The lower part of a cart's steering column housing needs a brace to the front axle beam. The beam is a 30 mm square tube running across the cart; use its centre as datum.

The housing is a 28 mm steel tube that leans back 40.5° from the vertical. Its axis passes through a point 36.2 mm ahead of the datum and 13.5 mm above it. The brace should meet the housing there.

When the rider hauls on the handlebar, the housing pushes on the brace with 720 N, square to its own axis, forward, back or sideways. The steering stops can also twist the housing with 60 N·m. The floor's underside is 40 mm above the datum, and the brace must stay below it. Outdoor use, five a year.

The push and the twist both act square to the housing, so I lay a flat plate in that plane. It is laser-cut from 5 mm S355 with no bends, threaded over the tube and welded.

The hole is 28.3 mm, to slide on freely. The ring around it has a 23 mm radius, which leaves about 8.9 mm of metal beside the tube. The plate keeps that 46 mm width back to a straight edge 27.8 mm from the axis. Because of the lean, the edge's upper corner touches the beam's front face and a wedge opens below it, which takes the weld.

At that edge, 60 N·m of twist and 720 N × 27.8 mm = 20 N·m of side load add up to 80 N·m. On a 46 × 5 mm section this is 45 MPa. The plate's front stays about 12 mm below the floor. It is powder-coated with the chassis.

The model, in OpenSCAD:

```openscad
// Column foot, drawn lying flat.
//
// The origin is not the beam's centre: z is the housing's axis, pointing up it, and z = 0 is the plate's underside.
// y runs forward along the plate. The point where brace and housing meet is the middle of the upper face.

$fn = 96;

WHEELBASE = 940;
REAR_Y = 131;
FRONT_Y = REAR_Y + WHEELBASE;
PLATE_T = 5;
BEAM = 30;
WELD_PLAY = 0.3;
BAR_Y = 824;
LEAN = 40.5;
HEAD_D = 28;
FOOT_AT = 436;
FOOT_R = 23;

FOOT_BACK = (BAR_Y + FOOT_AT * sin(LEAN) - FRONT_Y - BEAM / 2) / cos(LEAN);  // its rear edge lies on the axle beam

module foot() {
    linear_extrude(PLATE_T)
        difference() {
            union() {
                translate([-FOOT_R, -FOOT_BACK])
                    square([2 * FOOT_R, FOOT_BACK]);
                circle(FOOT_R);
            }
            circle(d = HEAD_D + WELD_PLAY);
        }
}

foot();
```
